This cam turns belt torque into squeeze in a snowmobile's driven pulley. Sizes in mm; z outboard from the sheaves' meeting plane; angles anticlockwise from one roller.

- Two opposed 22 rollers on radial axes, z 29, radius 41.3 to 55.5. 150 N m must give 28 N thrust per N m; the cam sinks 28.5, turning clockwise.
- Moving sheave: 109 register, seat at z −11, M8 screws entering 18.5 at radius 48, −28.1 and 64.9 degrees and opposite.
- Fixed sheave between: openings from radius 40.1 to 58; spokes at −17 to 5 and 78 to 93 degrees and opposite, up to z 22.5, with filleted roots. A wall round the spring, out to radius 39.8, and the roller pads, in to radius 55.4, rise to z 37.5.
- Spring, 68 outside, pushes at z 95; 1,260 N.
- Guide bush, 43.09 x 16, from z 76, with snap ring.
- Stop sleeve, 46 outside, top at z 44.5.
- Belt adjuster presses at z 100, radius 22 to 26.
- Plastic catches lean on the legs at 53.5 degrees.

The thrust sets the helix: 2π x 1,000 / 28 gives a lead of 224 mm, made 225, or 36.7 degrees at 48 mm radius. The full 28.5 mm then takes 45.6 degrees of turn.

The cam is a stepped cup over the spring, with four legs that drop between the spokes. The legs are about 12.8 mm thick, to hold M8 threads 21 mm deep. That is heavy for a pressure die, so it is gravity die cast in A356-T6. The windows open downward, along the die's pull. Each ramp is milled and ends in a hook of 12 mm radius, 1 mm more than the roller's.

The legs' outsides are turned to 108.94 mm to centre in the register, and their inner corners are cut back to clear the spokes' fillets. A half-round groove in two of the legs locates the catches. The inner boss ends at z 73, so it lands on the stop after 28.5 mm. The bush's bore and the adjuster's ring are turned.

The part in FreeCAD (millimetres):

```python
"""Helix cam."""

import FreeCAD as App
import Part
from FreeCAD import Vector
from math import atan, cos, pi, radians, sin, sqrt, tan

GRAVITY_STOCK = 1.1
LEAD = 225  # of the ramps: 36.7 degrees at the middle of the rollers
RISE = LEAD / 360
HUB_R = 26
MARK = 0.3
ROLLER_D = 22
ROLLER_Z = 29
CAM_TOP, CUP_R, STEP_R, STEP_Z, SKIRT_R, SKIRT_Z, CAM_PARTING = 100, 44, 48.3, 84, 55, 60.5, 45.5
TOP_GROOVE_IN, TOP_GROOVE_OUT, TOP_GROOVE_DEPTH = 26, 29.6, 1.2  # the ring inside it is turned
CAM_MARK_R, CAM_MARK_AT, CAM_MARK_D = 35.5, 20, 8
BAND_Z, BAND_FOOT, BAND_TOP = 78.5, (-41, 19.7), (-12.7, 18)  # the raised band round a window: its height, and its ends either side of the hook
CAM_IN, ROOF_Z, CAM_BOSS_Z, LEG_Z = 41.7, 95, 73, -11
LEG_R, LEG_PLAY, LEG_TOP = 54.5, 0.06, 42  # the legs are turned, and centre the cam in the movable sheave's register
LEG_CHAMFER = 4  # clears the spokes' fillets
HOOK_LEG, ARCH_Z, ARCH_SPAN = (53.5, 76.3), 56, 26.7  # the leg's sides and the span of the arch's slope beside it, in degrees
RAMP_LEG = (-38.2, -18)
RAMP_FOOT, RAMP_IN, RAMP_OUT = 35.5, 38, 58
HOOK_AT, HOOK_R, HOOK_SLOPE, HOOK_MOUTH = 48.5, 12, 40, 8.2
HOOK_ROOT, HOOK_TIP = (HOOK_LEG[0], 33.5), (46, 44.7)  # degrees, z
HOOK_Z = ROLLER_Z + RISE * HOOK_AT - 0.9  # under the roller's track, so that the lip stays clear on overrun
BORE_D = 43
GROOVE_W = 1.6
GROOVE_D = 44.2
BUSH_Z, SHOULDER_D = 76, 39.5
BOLT_R, BOLT_D, BOLT_CORE, BOLT_TAP, BOLT_DRILL = 48, 8, 6.8, 21, 26
BOLTS_AT = [sum(leg) / 2 + half for half in (0, 180) for leg in (RAMP_LEG, HOOK_LEG)]
BACK_TOP = 29
TONGUE_R = 1.8
BUSH_L = 16
EDGE = 0.5
RING_Z = BUSH_Z + BUSH_L + 0.2  # a ring keeps the bush


def polar(r, angle):
    return r * cos(radians(angle)), r * sin(radians(angle))


def profile(*corners):
    """A closed outline; a third number rounds that corner."""
    points = [Vector(c[0], 0, c[1]) for c in corners]
    bends = []
    for i, c in enumerate(corners):
        point = points[i]
        if c[2:]:
            radius = c[2]
            back = (points[i - 1] - point).normalize()
            ahead = (points[(i + 1) % len(points)] - point).normalize()
            half = back.getAngle(ahead) / 2
            length = radius / tan(half)
            middle = point + (back + ahead).normalize() * (radius / sin(half) - radius)
            bends.append((point + back * length, middle, point + ahead * length))
        else:
            bends.append((point, None, point))
    edges = []
    last = bends[-1][2]
    for start, middle, end in bends:
        edges.append(Part.LineSegment(last, start).toShape())
        if middle is not None:
            edges.append(Part.Arc(start, middle, end).toShape())
        last = end
    return Part.Face(Part.Wire(edges))


def turned(*corners):
    """The solid of an outline of (radius, z) corners."""
    solid = profile(*corners).revolve(Vector(0, 0, 0), Vector(0, 0, 1), 360)
    return turn(solid, HOOK_AT - 12)  # the seam lies over a window and under its raised band


def turn(solid, angle):
    """The solid turned about the cam's axis."""
    return solid.rotated(Vector(0, 0, 0), Vector(0, 0, 1), angle)


def opposed(solid, angle=0):
    """The solid turned to an angle, and again half a turn further."""
    return turn(solid, angle).fuse(turn(solid, angle + 180))


def wedge(*corners):
    """The solid with radial sides of an outline of (degrees, z) corners; a third number rounds that edge."""
    middle = (min(c[0] for c in corners) + max(c[0] for c in corners)) / 2
    x_in, x_out = 28, 64
    inner, outer = [[Vector(x, x * tan(radians(c[0] - middle)), c[1]) for c in corners] for x in (x_in, x_out)]
    solid = Part.makeLoft([Part.makePolygon(inner + inner[:1]), Part.makePolygon(outer + outer[:1])], True)
    x = (x_in + x_out) / 2
    for angle, z, radius in [c for c in corners if c[2:]]:
        edge_middle = Vector(x, x * tan(radians(angle - middle)), z)
        edge = min(solid.Edges, key=lambda e: (e.CenterOfMass - edge_middle).Length)
        solid = solid.makeFillet(radius, [edge])
    return turn(solid, middle)


def ring_groove(z):
    """Corners of a snap ring's groove in a bush seat."""
    return (BORE_D / 2, z), (GROOVE_D / 2, z), (GROOVE_D / 2, z + GROOVE_W), (BORE_D / 2, z + GROOVE_W)


def ramp_point(x):
    """Where a roller on X touches its ramp, x from the axis."""
    slope, r = atan(LEAD / (2 * pi * x)), ROLLER_D / 2 + 0.06
    return Vector(x, -r * sin(slope), ROLLER_Z + r * cos(slope))


def ramp_room(stock=0):
    """The room under a ramp: the roller's line of touch, swept along the helix."""
    start, down = -4, Vector(0, 1.5, -40)
    a, b = ramp_point(RAMP_IN), ramp_point(RAMP_OUT)
    path = Part.makeHelix(LEAD, RISE * (HOOK_AT - start), BOLT_R)
    path.translate(Vector(0, 0, ROLLER_Z))
    section = Part.makePolygon([a, b, b + down, a + down, a])
    room = Part.Wire(path).makePipeShell([section], True, True)
    return turn(room, start).translated(Vector(0, 0, RISE * start - stock))


def hook_outline():
    """The end of a window, seen from outside at HOOK_AT: the two ends of its arc, and its mouth."""
    x, z = polar(HOOK_R, HOOK_SLOPE - 90)
    mouth = (-HOOK_MOUTH, HOOK_Z + z - (x + HOOK_MOUTH) * tan(radians(HOOK_SLOPE)))
    return mouth, (x, HOOK_Z + z), (-HOOK_R, HOOK_Z), (-HOOK_R, mouth[1])


def cam_outside():
    """Cup, skirt and the raised bands round the windows, as cast and solid."""
    foot, skirt, far, groove = LEG_Z - GRAVITY_STOCK, SKIRT_R + GRAVITY_STOCK, SKIRT_R + 5, CAM_TOP - TOP_GROOVE_DEPTH
    outline = profile(*[(y, CAM_PARTING + 1.5) for y in BAND_FOOT], (BAND_TOP[1], BAND_Z, 9), (BAND_TOP[0], BAND_Z, 6))
    band = turn(outline, 90).translated(Vector(far - 2, 0, 0)).extrude(
        Vector(-1, 0, 0.36).normalize() * 32  # its top slopes up to the cup
    )
    part = turned((0, foot), (LEG_R + 0.8, foot), (skirt + 0.8, CAM_PARTING), (far, CAM_PARTING),
                  (far, SKIRT_Z - 5), (SKIRT_R - 2.3, SKIRT_Z + 2.3, 2), (STEP_R + 1, SKIRT_Z + 3, 2.5), (STEP_R, STEP_Z - 2, 3),
                  (CUP_R + 1, STEP_Z, 3), (CUP_R, CAM_TOP, 2.5), (TOP_GROOVE_OUT, CAM_TOP), (TOP_GROOVE_OUT - 1, groove),
                  (TOP_GROOVE_IN + 0.6, groove), (TOP_GROOVE_IN - 0.4, CAM_TOP + GRAVITY_STOCK), (0, CAM_TOP + GRAVITY_STOCK))
    part = part.fuse(opposed(band, HOOK_AT))
    part = part.cut(turned((skirt + 1, CAM_PARTING - 1), (2 * far, CAM_PARTING - 1), (2 * far, STEP_Z), (skirt, STEP_Z)))
    for i in range(4):  # ejector marks
        at = Vector(*polar(CAM_MARK_R, CAM_MARK_AT + 90 * i), CAM_TOP - MARK)
        part = part.cut(Part.makeCone(CAM_MARK_D / 2 - MARK, CAM_MARK_D / 2, MARK, at))
    return part


def tongue(play=0):
    """The half-round groove in a hook leg for a plastic catch's tongue, with that much play round it."""
    return Part.makeCone(
        TONGUE_R + 0.5 + play, TONGUE_R + play, BACK_TOP - LEG_Z - 5 + 8 * play,
        Vector(*polar(BOLT_R, HOOK_LEG[0]), LEG_Z - 6 * play),
    )


def leg_chamfer(angle, top):
    """Takes an inner corner off a leg."""
    height = top - LEG_Z + 2
    a = LEG_CHAMFER / sqrt(2)
    b = a - height * tan(radians(0.8))
    prism = Part.makeWedge(-a, 0, -a, -b, -b, a, height, a, b, b)
    prism = turn(prism.rotated(Vector(0, 0, 0), Vector(1, 0, 0), 90), 45)
    return turn(prism.translated(Vector(CAM_IN, 0, LEG_Z - 2)), angle)


def cam_casting():
    (r0, r1), (h0, h1) = RAMP_LEG, HOOK_LEG
    foot, step, bore = LEG_Z - 2, BUSH_Z + GRAVITY_STOCK, BORE_D / 2 - GRAVITY_STOCK
    part = cam_outside()
    part = part.cut(turned((0, foot), (CAM_IN, foot), (CAM_IN - 1.2, CAM_BOSS_Z - 1), (CAM_IN - 2.4, ROOF_Z, 2), (HUB_R + 0.8, ROOF_Z, 1),
                           (HUB_R, CAM_BOSS_Z, 1), (SHOULDER_D / 2, CAM_BOSS_Z), (SHOULDER_D / 2 - 0.2, step), (0, step)))
    part = part.cut(turned((0, step), (bore - 0.6, step), (bore + 0.2, CAM_TOP + 2), (0, CAM_TOP + 2)))
    # the window between ramp leg and hook leg, and the arch beyond it
    part = part.cut(opposed(wedge((r1 - 0.9, foot), (h0 + 0.9, foot), HOOK_ROOT, HOOK_TIP, (10, RAMP_FOOT), (r1, RAMP_FOOT, 1.5))))
    part = part.cut(opposed(wedge((h1 - 1, foot), (r0 + 181.1, foot), (r0 + 180, ARCH_Z, 3), (h1 + ARCH_SPAN, ARCH_Z, 3), (h1, RAMP_FOOT, 5))))
    for angle, top in [(r0 + 0.7, ARCH_Z - 1), *[(a, RAMP_FOOT - 1) for a in (r1 - 0.5, h0 + 0.5, h1 - 0.5)]]:
        part = part.cut(opposed(leg_chamfer(angle, top)))
    part = part.cut(opposed(ramp_room(GRAVITY_STOCK)))
    return part.cut(opposed(tongue(0.25)))


mouth, arc_start, arc_end, corner = [Vector(CAM_IN - 5, y, z) for y, z in hook_outline()]
hook = Part.Face(Part.Wire([
    Part.LineSegment(arc_end, corner).toShape(),
    Part.LineSegment(corner, mouth).toShape(),
    Part.LineSegment(mouth, arc_start).toShape(),
    Part.Arc(arc_start, Vector(CAM_IN - 5, 0, HOOK_Z + HOOK_R), arc_end).toShape(),
])).extrude(Vector(25, 0, 0))

part = cam_casting()
leg, r = LEG_R - LEG_PLAY / 2, BORE_D / 2
part = part.cut(turned((0, LEG_Z), (leg - EDGE, LEG_Z), (leg, LEG_Z + EDGE), (leg, LEG_TOP), (SKIRT_R, LEG_TOP + EDGE), (SKIRT_R, CAM_TOP),
                       (SKIRT_R + 4, CAM_TOP), (SKIRT_R + 4, LEG_Z - 2), (0, LEG_Z - 2)))
part = part.cut(turned((0, BUSH_Z), (r, BUSH_Z), *ring_groove(RING_Z), (r, CAM_TOP - EDGE), (r + EDGE, CAM_TOP), (TOP_GROOVE_IN + 1, CAM_TOP),
                       (TOP_GROOVE_IN + 1, CAM_TOP + 2), (0, CAM_TOP + 2)))
part = part.cut(opposed(ramp_room()))
part = part.cut(opposed(hook, HOOK_AT))
for diameter, depth in ((BOLT_D, BOLT_TAP), (BOLT_CORE, BOLT_DRILL)):
    for a in BOLTS_AT:
        part = part.cut(Part.makeCylinder(diameter / 2, depth, Vector(*polar(BOLT_R, a), LEG_Z)))

result = part.removeSplitter()
Part.show(result)
```
